Lid for a mains power module that slides into a bay 55 wide and 40.6 high. Datum: the module's lower left front corner; x right, y back, z up, in mm.

- The chassis below is 52.7 wide (x 0.9 to 53.6), with walls up to z 38.8. Its M2.5 threads: z 26, at y 6 left and y 40, 170, 308 right; one in a rear ear at x 5.6, z 12.9, facing back at y 321.2. Five contacts stand 0.15 proud of its left wall, at z 8, y 60 to 260; the lid must press on them.
- Its 1 mm face (y 0 to 1) has 5 mm tenons at x 29.2, 38.7, 48.2 and a 7.4 mm tongue at x 20.2, all up to z 40. Hold its upper edge against 60 N forward.
- A fan, 40 x 28, reaches z 40 at x 23.4, y 78.4.
- A latch catch moves through the right side at y 6 to 17, z 15.
- 4.7 l/s enters at the rear (y 322), above a card at z 4 to 5.6.
- Card tops at x 47 to 48.6, y 212 and 276 must be visible. They reach z 38.6, and the front one is live. A clear insulating film, 0.4 thick, is glued under the lid's top from y 26 back, except round the fan.
- A tab in the bay stops a module that is upside down. It needs a notch in the right side, from y 310 back and up to z 8.3.

Yearly need: 100,000.

With 52.7 mm of chassis in a 55 mm bay, a thin sheet is called for. I use 0.8 mm galvanised DX51D, pressed and folded in a progressive die as a deep U, 54.5 mm outside. That leaves 0.1 mm to the chassis's wall on each side. The contacts on the left stand 0.15 mm proud, so they touch; the sides are bent a degree further in than drawn, to press on them. Screw heads sit in countersinks, so nothing rubs in the bay.

The face's upper edge is held in two ways. Left of the tongue, a lip hangs down in front of it to z 37.3, an overlap of 1.5 mm. On the right the top runs 1.7 mm forward as an eave, with three slots round the tenons.

The rear folds down to z 8.6, clear of the card. It has thirty 5 mm square holes, 750 mm², so the air enters at about 6 m/s; the webs are 1.2 mm, wider than the sheet is thick. Two more holes give way to the ear. The fan's window is 40.4 x 28.6 mm, and a corner is cut away for the catch. Two 6.6 x 18 mm windows show the cards through the film. The film must be in before the module is powered, as the live card's top lies only 0.6 mm below the sheet.

CAD program (CadQuery, mm):

```python
"""Cover."""

import cadquery as cq

W, L, H = 54.5, 322, 40
COVER_T, COVER_R = 0.8, 0.65  # sheet and inside bend radius
BASE_T = 1
PLAY = 0.1
COVER_BEND = COVER_T + COVER_R
BASE_X = COVER_T + PLAY  # outside of the base's left wall
INNER_R = W - BASE_X - BASE_T
SKIRT = 1.2
LIP_X, LIP_Z = 2.5, 37.3  # the cover's lip holds the panel's left part against a pull
TONGUE_W, NOTCH_D = 8, 1.6  # the panel's tongue and the cover's notch for it
EAVE, TENON_W, TENON_PITCH = 1.7, 5, 9.5  # over the inlet, the panel stands in three slots of the cover
CARD_WINDOW_X, CARD_WINDOW, CARD_WINDOW_Y = 46.7, (6.6, 18), (212, 276)
SEAM_SLOT, SEAM_SLOTS = 1, [(0, 11.5), (0, 58), (0, 99), (W, 99)]  # small slots in the top bends
PRY_Y, PRY = 112, (10, 1.2)  # notch to lift the cover by
GRILLE_Z, GRILLE_RELIEF = 8.6, 2.5
GRILLE_HOLE, GRILLE_PITCH, GRILLE_COUNT, GRILLE_MID = 5, 6.2, (8, 4), 23.5
EAR_X, EAR_Z, EAR_SCREW = 8.5, (9.3, 16.5), (5.6, 12.9)  # both left walls end in an ear, screwed together from the rear
BAY_KEY = (L - 12, 3, GRILLE_Z - 0.3)  # start, bottom (in the chassis only; the cover's is open below) and top of a notch in the right side: upside down, the unit meets the bay's tab 12 short
CATCH_ROOM = (20, 17)  # corner of the cover that is cut away for the catch
CASE_SCREW_Z, LEFT_SCREW_Y = 26, [6]
RIGHT_SCREW_Y = [40, 170, 308]
SINK_HEAD, SINK_HOLE = 3.8, 2.7  # countersinks for M2.5 small heads
VENT_R = 0.5
HANDLE_X = 20.2
INLET_X = 38.7
FAN = 40
FAN_T = 28
FAN_X, FAN_Y = 23.4, 64.4
FAN_WINDOW = (FAN + 0.4, FAN_T + 0.6)


def block(x, y, z):
    """A box between two values on each axis."""
    return cq.Workplane(origin=(x[0], y[0], z[0])).box(x[1] - x[0], y[1] - y[0], z[1] - z[0], centered=False)


def bent(outer, inner, edges):
    """A bent sheet: what is left of the outer block around the inner one, with both rounded at the bends."""
    return block(*outer).edges(edges).fillet(COVER_BEND).cut(block(*inner).edges(edges).fillet(COVER_R))


def top_windows(points, size, r):
    """Cutters for rounded windows in the top."""
    return cq.Workplane(origin=(0, 0, H)).pushPoints(points).rect(*size).extrude(-COVER_T).edges("|Z").fillet(r)


TENONS, TENON_SLOT = [INLET_X + k * TENON_PITCH for k in (-1, 0, 1)], (TENON_W + 0.6, BASE_T + 0.4)
EAVE_X = (HANDLE_X + TONGUE_W / 2, INNER_R)
GRILLE_HOLES = [(W / 2 + (i - (GRILLE_COUNT[0] - 1) / 2) * GRILLE_PITCH, GRILLE_MID + (j - (GRILLE_COUNT[1] - 1) / 2) * GRILLE_PITCH)
                for i in range(GRILLE_COUNT[0]) for j in range(GRILLE_COUNT[1]) if i > 1 or j]  # two give way to the ear

notch = HANDLE_X - TONGUE_W / 2
cover = (
    bent(
        ((0, W), (0, L), (SKIRT, H)),
        ((COVER_T, W - COVER_T), (0, L), (SKIRT, H - COVER_T)),
        "|Y and >Z",
    )
    .cut(block((0, W), (L - 1, L), (GRILLE_Z - 0.3, H)))
    .cut(block((0, W), (L - GRILLE_RELIEF, L), (H - GRILLE_RELIEF, H)))
)

# rear grille
grille_x = (GRILLE_RELIEF, W - GRILLE_RELIEF)
grille = bent(
    (grille_x, (L - GRILLE_RELIEF, L), (GRILLE_Z, H)),
    (grille_x, (L - GRILLE_RELIEF, L - COVER_T), (GRILLE_Z, H - COVER_T)),
    "|X and >Y and >Z",
)
grille_holes = (
    cq.Workplane("XZ", origin=(0, L, 0))
    .pushPoints(GRILLE_HOLES)
    .rect(GRILLE_HOLE, GRILLE_HOLE)
    .extrude(COVER_T)
    .edges("|Y")
    .fillet(VENT_R)
)
cover = (
    cover.union(grille)
    .union(block((0, W), (L - COVER_T, L), (GRILLE_Z, H - GRILLE_RELIEF)))
    .cut(grille_holes)
)

# rear ear between its reliefs, and key notch
ear = bent(
    ((0, EAR_X), (L - GRILLE_RELIEF, L), EAR_Z),
    ((COVER_T, EAR_X), (L - GRILLE_RELIEF, L - COVER_T), EAR_Z),
    "|Z and <X and >Y",
)
cover = (
    cover.cut(block((0, EAR_X + 0.5), (L - COVER_T, L), (GRILLE_Z, EAR_Z[1] + 0.5)))
    .cut(block((0, COVER_T), (L - GRILLE_RELIEF, L), (EAR_Z[0] - 1, EAR_Z[1] + 1)))
    .union(ear)
    .cut(block((W - COVER_T, W), (BAY_KEY[0], L), (0, BAY_KEY[2])))
)

# front lip, between its reliefs
lip = bent(
    ((LIP_X, notch), (-PLAY - COVER_T, NOTCH_D), (LIP_Z, H)),
    ((LIP_X, notch), (-PLAY, NOTCH_D), (LIP_Z, H - COVER_T)),
    "|X and <Y and >Z",
)
cover = (
    cover.cut(block((COVER_BEND, notch + TONGUE_W), (0, NOTCH_D), (H - COVER_T, H)))
    .union(lip)
    .union(block(EAVE_X, (-EAVE, 0), (H - COVER_T, H)))
    .cut(top_windows([(x, BASE_T / 2) for x in TENONS], TENON_SLOT, 0.3))
    .cut(top_windows([(FAN_X, FAN_Y + FAN_T / 2)], FAN_WINDOW, VENT_R))
    .cut(top_windows([(CARD_WINDOW_X, y) for y in CARD_WINDOW_Y], CARD_WINDOW, VENT_R))
    .cut(cq.Workplane(origin=(0, 0, H)).pushPoints(SEAM_SLOTS).box(2 * COVER_BEND, SEAM_SLOT, 2 * COVER_BEND))
    .cut(block((0, COVER_T), (PRY_Y - PRY[0] / 2, PRY_Y + PRY[0] / 2), (0, SKIRT + PRY[1])))
    .cut(block((W - COVER_T, W), (0, CATCH_ROOM[0]), (0, CATCH_ROOM[1])))
)

# countersinks in the left wall, the right wall and the ear
cover = (
    cover.copyWorkplane(cq.Workplane("ZY"))
    .pushPoints([(CASE_SCREW_Z, y) for y in LEFT_SCREW_Y])
    .cskHole(SINK_HOLE, SINK_HEAD, 90, depth=COVER_T)
    .copyWorkplane(cq.Workplane("YZ", origin=(W, 0, 0)))
    .pushPoints([(y, CASE_SCREW_Z) for y in RIGHT_SCREW_Y])
    .cskHole(SINK_HOLE, SINK_HEAD, 90, depth=COVER_T)
    .copyWorkplane(cq.Workplane("ZX", origin=(0, L, 0)))
    .pushPoints([(EAR_SCREW[1], EAR_SCREW[0])])
    .cskHole(SINK_HOLE, SINK_HEAD, 90, depth=COVER_T)
)

result = cover
```
